A 25 mm piston rod of chromed C45 steel ends in this eye, which passes the cylinder's force to a 30 mm pin: 35.5 kN pushing and 27 kN pulling. The eye takes two bronze bushes, 34 mm outside and 15 mm long, and has to turn between faces 38 mm apart; the rod's end has a 13.7 mm spigot, 2 mm long, with a bevel round it for a weld, and its end face sits 23 mm from the pin's axis. It needs an M6 grease nipple of its own, works in dirt, and goes into 300 cylinders a year.

The pull is the harder case, since it has to go through the weld and round the ring. S355 bar is chosen because it welds well. The rod's C45 doesn't: it hardens and cracks beside a cold weld, so its bevel is bared of chrome, both parts are preheated to about 200 °C, and they cool slowly afterwards.

The ring is 54 mm outside, 34 mm bore and 36 mm wide, which leaves 1 mm of play each side. Its two 10 mm walls take 27,000 / (2 × 10 × 36) = 38 MPa; the one with the nipple's 6 mm hole through it takes 13,500 / (10 × (36 − 6)) = 45 MPa.

A flat is milled 23 mm from the axis. It is 28 mm wide, so the whole 25 mm rod stands on it. A 14 mm seat, 2 mm deep, centres the rod's spigot, and the bevel round it is filled with weld: about 337 mm², so 80 MPa in the pull. Behind the seat 4 mm of wall remains.

The nipple sits a quarter turn from the rod and feeds the 6 mm gap between the bushes. The bore is finished after welding, which also sets the distance to the cylinder's other eye.

The part in CadQuery (millimetres):

```python
"""Rod eye."""

import cadquery as cq

LEAD_IN = 0.8
TAP_DRILL = {6: 5, 8: 6.8, 14: 12.5}
NIPPLE_D, NIPPLE_STUD = 6, 5  # DIN 71412 nipples
BUSH_D = 34
EYE = (54, BUSH_D, 36)
EYE_FLAT = 23
ROD_PILOT = (14, 2)  # it sets the rod in its eye; the bevel round it is filled with weld


def ring(outside, bore, length):
    return (
        cq.Workplane("XY")
        .circle(outside / 2)
        .circle(bore / 2)
        .extrude(length)
        .faces("|Z")
        .edges()
        .chamfer(LEAD_IN)
    )


def nipple_hole(outside, bore, length):
    """A grease nipple's seat on the +y side of a ring."""
    wall = (outside - bore) / 2
    mouth = cq.Workplane("XZ", origin=(0, outside / 2, length / 2))
    drill = mouth.circle(TAP_DRILL[NIPPLE_D] / 2).extrude(wall + 3)
    thread = mouth.circle(NIPPLE_D / 2).extrude(NIPPLE_STUD + 2, combine=False)
    return drill.union(thread)


def eye(outside, bore, length):
    """A ring with a flat toward +x to weld to."""
    beyond = (
        cq.Workplane("YZ", origin=(EYE_FLAT, 0, length / 2))
        .rect(2 * outside, 2 * length)
        .extrude(outside)
    )
    return ring(outside, bore, length).cut(beyond)


rod_seat = (
    cq.Workplane("YZ", origin=(EYE_FLAT, 0, EYE[2] / 2))
    .circle(ROD_PILOT[0] / 2)
    .extrude(-ROD_PILOT[1])
)

result = eye(*EYE).cut(nipple_hole(*EYE)).cut(rod_seat)
```
